Between a cabinet door and its case, this seal keeps room moisture out for weeks at room pressure, from -20 to 50 °C. It sits on the door in a border 303.8 × 457.2 mm outside, with upper corners of 10 mm radius, around a raised panel of 278.4 × 431.8 mm, 1.5 mm proud (0.15 to 2.85 as the sheet's thickness varies), and meets a flat acrylic rim about 9 mm wide, narrowed to 5.5 mm where seven shelf grooves, 9.5 mm high at the mouth, run out through each side. Six M3 holes for the latch keepers go right through the border, and the seal must close them. Shut, the gap is 4.4 mm, up to 4.7 along the hinge because of play and about 5.3 midway along top and bottom where the door bows; the latches can spare about 95 N for half of the seal, and the hinge side slides across the rim as the door closes. Yearly need: 1,000.

The gap varies by nearly a millimetre and the force is small, so the seal must be thick and soft. Closed-cell neoprene sponge, 6.35 mm thick, is squeezed by 31 % at 4.4 mm, 26 % at the hinge and 16 % midway along top and bottom. A 4.8 mm strip would be squeezed by only 2 % at the hinge.

A grade that presses with 0.014 N/mm² at 25 % needs about 185 N on the 13,200 mm² of rim, half of it at the latches. Its smooth skin lets the hinge side slide.

The frame is cut in one piece on a steel-rule die, so there is no corner joint to leak. It fills the 12.7 mm border and butts against the raised panel, which locates it and takes the push as it slides. An adhesive back holds it and closes the keeper holes. On the thinnest sheet the panel is too low to help: the frame is then laid flush with the door's edges, and the adhesive takes the push, about 55 N on 5,800 mm² even with a friction coefficient of 1, or 0.01 N/mm².

The part in OpenSCAD (millimetres):

```openscad
// Gasket.

$fn = 96;

HEIGHT = 457.2;
WIDTH = 304.8;
CORNER_R = 10;  // upper corners, as on the door
DOOR_W = WIDTH - 1;
GASKET_W = 12.7;
GASKET_T = 6.35;  // soft 1/4 in sponge, to follow the door where it bows
GASKET_R = 1;

eps = 0.01;

// An outline that is square below and rounded above.
module arch(width, height, radius) {
    hull() {
        translate([-width / 2, 0])
            square([width, height - radius]);
        for (side = [-1, 1])
            translate([side * (width / 2 - radius), height - radius])
                circle(radius);
    }
}

module door_border() {
    difference() {
        arch(DOOR_W, HEIGHT, CORNER_R);
        translate([0, HEIGHT / 2])
            offset(r = GASKET_R)
                square([DOOR_W - 2 * GASKET_W - 2 * GASKET_R,
                        HEIGHT - 2 * GASKET_W - 2 * GASKET_R], center = true);
    }
}

linear_extrude(GASKET_T)
    door_border();
```
